Sixty times a year we need the piece that links a bolted seat structure to the front corner of a moving platform. It works indoors and should be light.

Datum: platform centre, x forward; everything is symmetrical left and right (mm).
- Underneath: flat 12 mm deck from x = 430 to 850, with M12 threads at (680, ±40) and (490, ±130)
- Above: two 80 mm wide beams, running back along the deck's slanting sides at 30° to x. M10 screws from below at (647, ±221) and (578, ±261)
- Two 50 mm columns at (480, ±45); their M12 bolts reach 20 mm below the top face
- An M16 eye bolt at (715, 0), reaching 30 mm in
- The beams' outer faces are flush with the deck's sides, 555 from the centre
- About 1.5 kN presses down on it

The deck supports this plate almost everywhere, so bending doesn't size it; the screws do. Heads sink 14 mm from above for the M12 screws and 14 mm from below for the M10 screws, and the column bolts need 24 mm of blind thread. A 40 mm plate holds all of these and leaves 26 mm under each head.

It is milled from 6061-T6 plate of that thickness and left bare. At about 17 kg it is a third of the weight of steel.

The outline has six sides. Two follow the beams' outer faces, flush with the deck. The front edge is at x = 749, which leaves 34 mm beyond the eye bolt's centre. The narrow rear edge at x = 427 lies behind the columns. Between them the plate widens to 641 mm to carry the beam ends.

The part in FreeCAD (millimetres):

```python
"""Front corner plate."""

import FreeCAD as App
import Part
from FreeCAD import Vector

SEAT_HEADING = 330
FRAME_SIDE = 555
PAYLOAD_HOLES = ((680, 40), (490, 130))  # M12, in pairs on each corner
PLATE_T = 40
PLATE_CORNER = 2
BEAM = 80
BEAM_SCREWS = (30, 110)
LOWER_PLATE_ENDS = (-310, 320)
FRONT_STANDOFF = (480, 45)
FRONT_EYE = (715, 0)
SIDE_BEAM_LENGTH = 960
PITCH = {3: 0.5, 4: 0.7, 5: 0.8, 6: 1, 8: 1.25, 10: 1.5, 12: 1.75, 16: 2, 24: 3}
CLEAR = {3: 3.4, 4: 4.5, 5: 5.5, 6: 6.6, 8: 9, 10: 11, 12: 13.5, 24: 24.5}
UP, DOWN = Vector(0, 0, 1), Vector(0, 0, -1)


def polar(r, t, angle, z=0):
    return App.Rotation(UP, angle).multVec(Vector(r, t, z))


def both_sides(points):
    return [(x, side * y) for x, y in points for side in (-1, 1)]


def outline_of(points):
    corners = [Vector(x, y, 0) for x, y in points]
    return Part.Face(Part.makePolygon(corners + corners[:1]))


def cutter(at, d, depth, along=DOWN, blind=False, sink=()):
    """The room of one hole. A blind thread has three pitches of core hole under it."""
    over = 0 if blind else 0.5
    start = at - along * 0.5
    room = Part.makeCylinder(d / 2, depth + over + 0.5, start, along)
    if sink:
        room = room.fuse(Part.makeCylinder(sink[0] / 2, sink[1] + 0.5, start, along))
    if blind:
        core = round(d - PITCH[d] + 0.001, 1)
        room = room.fuse(Part.makeCylinder(core / 2, depth + 3 * PITCH[d], at, along))
    return room.removeSplitter()


def on_near_side(x, out):
    """(r, t) of a point x along the frame's near side and out from its centre."""
    point = polar(x, -out, -SEAT_HEADING)
    return point.x, point.y


def mirrored(points):
    return [(r, -t) for r, t in points]


LOWER_BEAM_OUT = FRAME_SIDE - BEAM / 2
FRONT_LOWER_SCREWS = both_sides([on_near_side(SIDE_BEAM_LENGTH / 2 - s, LOWER_BEAM_OUT) for s in BEAM_SCREWS])
PLATE_SINK = 14
FRONT_HALF = [on_near_side(LOWER_PLATE_ENDS[1], 300), on_near_side(LOWER_PLATE_ENDS[1], FRAME_SIDE), on_near_side(545, FRAME_SIDE)]
FRONT_PLATE = FRONT_HALF + mirrored(FRONT_HALF)[::-1]


def lower_plate_holes(payload, standoffs, eye, beams):
    return [
        *[cutter(Vector(r, t, PLATE_T), CLEAR[12], PLATE_T, sink=(20, PLATE_SINK)) for r, t in payload],
        *[cutter(Vector(r, t, PLATE_T), 12, 24, blind=True) for r, t in standoffs],
        cutter(Vector(*eye, PLATE_T), 16, PLATE_T),
        *[cutter(Vector(r, t, 0), CLEAR[10], PLATE_T, UP, sink=(18, PLATE_SINK)) for r, t in beams],
    ]


FRONT_PLATE_HOLES = lower_plate_holes(both_sides(PAYLOAD_HOLES), both_sides([FRONT_STANDOFF]), FRONT_EYE, FRONT_LOWER_SCREWS)

piece = outline_of(FRONT_PLATE).extrude(UP * PLATE_T)
corners = [e for e in piece.Edges if e.BoundBox.ZLength > PLATE_T / 2]
piece = piece.makeFillet(PLATE_CORNER, corners)
for hole in FRONT_PLATE_HOLES:
    piece = piece.cut(hole)

result = piece
Part.show(result)
```
